Needed: 20,000 a year of a conductor from a circuit board to one terminal of a tilted motor. The owner of the kit solders both ends with an iron.

Datum: centre of the board's hole, on the top face; x forward, y left, z up, in mm.

- The hole is 0.8 in diameter through a 1.6 board, with its solder pad underneath.
- The terminal is a flat tag, 2 wide and 0.2 thick. Its front face lies at x −4.1, and the joint's centre on it is at y −5.8, z 5.7. The tag points up and toward +y at 45°; its width runs up and toward −y at 45°.
- A component's back stands 1.4 ahead of the hole, and another live wire rises 4.8 behind it. Touch neither.
- Current is 75 mA running and 240 mA with the motor stalled.
- It must keep its shape while being soldered. Indoor use.

Current does not size this conductor: some 14 mm of 0.6 mm copper is under 1 mΩ, which drops about 0.2 mV at 240 mA. The hole and handling do. A 0.6 mm wire drops freely into 0.8 mm and holds its shape without insulation or support. It is cut, bent and tinned, so the beginner only places and solders it.

The wire starts 1.4 mm below the board, enough to solder on the pad. It rises straight to a corner 1.2 mm above the top face, then slants back and outward to the tag, away from the component in front. The last leg turns to 45° and lies across the tag's front face with its axis at x −3.8, half a wire ahead of the face, so the wire touches it. That leg is 3.2 mm long from its corner, so it spans the 2 mm tag even after the bend. Both bends have a 0.9 mm radius on the wire's axis.

The part in FreeCAD (millimetres):

```python
"""Right front link."""

import FreeCAD as App
import Part
from FreeCAD import Vector
from math import cos, radians, sin, tan

LEFT, RIGHT = 1, -1
SIDES = (LEFT, RIGHT)
BOARD_T = 1.6
WINDOW_X = 73.5
WINDOW_W, WEB_W = 15, 9.7  # the tilted motor takes 14.9: both edges bear on it and stop its tilt within half a degree
WINDOW_Y = (WEB_W + WINDOW_W) / 2
LEAD_END = -BOARD_T - 1.4  # leads are clipped here
REAR_MOTOR_PAD = (65.4, 1.5)
FRONT_MOTOR_PAD_X = {LEFT: 79.3, RIGHT: 84.1}
MOTOR_TILT = 45
MOTOR_SINK = 11.3  # the shaft crosses the board's middle so far behind the steel end; the end block then stands 8 above the deck
MOTOR_L = 19.3
TERMINAL_X = 6.5
TERMINAL_T = 0.2
TERMINAL_OUT = 2
LINK_D, LINK_BEND_R, LINK_LAP, LINK_KNEE, LINK_INSET = 0.6, 0.9, 3.2, 1.2, 0.8
LINK_Z = -MOTOR_L - TERMINAL_OUT + LINK_INSET


def motor_place(side):
    """The motor in its window: the shaft points down and outward."""
    shaft = Vector(0, side * cos(radians(MOTOR_TILT)), -sin(radians(MOTOR_TILT)))
    middle = Vector(WINDOW_X, side * WINDOW_Y, -BOARD_T / 2)
    x_dir = Vector(side, 0, 0)
    return App.Placement(middle + shaft * MOTOR_SINK, App.Rotation(x_dir, shaft.cross(x_dir), shaft, "ZXY"))


def point(place, x=0, y=0, z=0):
    return place.multVec(Vector(x, y, z))


def motor_pads(side):
    """The front and the rear pad of a motor's links."""
    return [(FRONT_MOTOR_PAD_X[side], 0), (REAR_MOTOR_PAD[0], side * REAR_MOTOR_PAD[1])]


def link_corners(side, end):
    """A motor link from the origin of its pad: up through the board, then along the face of the front (1) or rear (-1) terminal."""
    pad = Vector(*motor_pads(side)[end < 0], 0)
    inward = abs(pad.x - WINDOW_X) < TERMINAL_X
    x = end * side * (TERMINAL_X - TERMINAL_T - LINK_D / 2 if inward else TERMINAL_X + LINK_D / 2)
    low, high = sorted((point(motor_place(side), x, s * LINK_LAP / 2, LINK_Z) - pad for s in SIDES), key=lambda p: p.z)
    return [Vector(0, 0, LEAD_END), Vector(0, 0, LINK_KNEE), low, high]


corners = link_corners(RIGHT, 1)
d = LINK_D
radius = LINK_BEND_R

edges = []
start = corners[0]
for before, corner, after in zip(corners, corners[1:], corners[2:]):
    into, out = (corner - before).normalize(), (after - corner).normalize()
    half = into.getAngle(out) / 2
    setback = radius * tan(half)
    bend_start = corner - into * setback
    bend_middle = corner + (out - into).normalize() * (radius / cos(half) - radius)
    bend_end = corner + out * setback
    edges.append(Part.LineSegment(start, bend_start).toShape())
    edges.append(Part.Arc(bend_start, bend_middle, bend_end).toShape())
    start = bend_end
edges.append(Part.LineSegment(start, corners[-1]).toShape())

path = Part.Wire(edges)
profile = Part.Wire(Part.Circle(corners[0], corners[1] - corners[0], d / 2).toShape())

result = path.makePipeShell([profile], True, False)
Part.show(result)
```
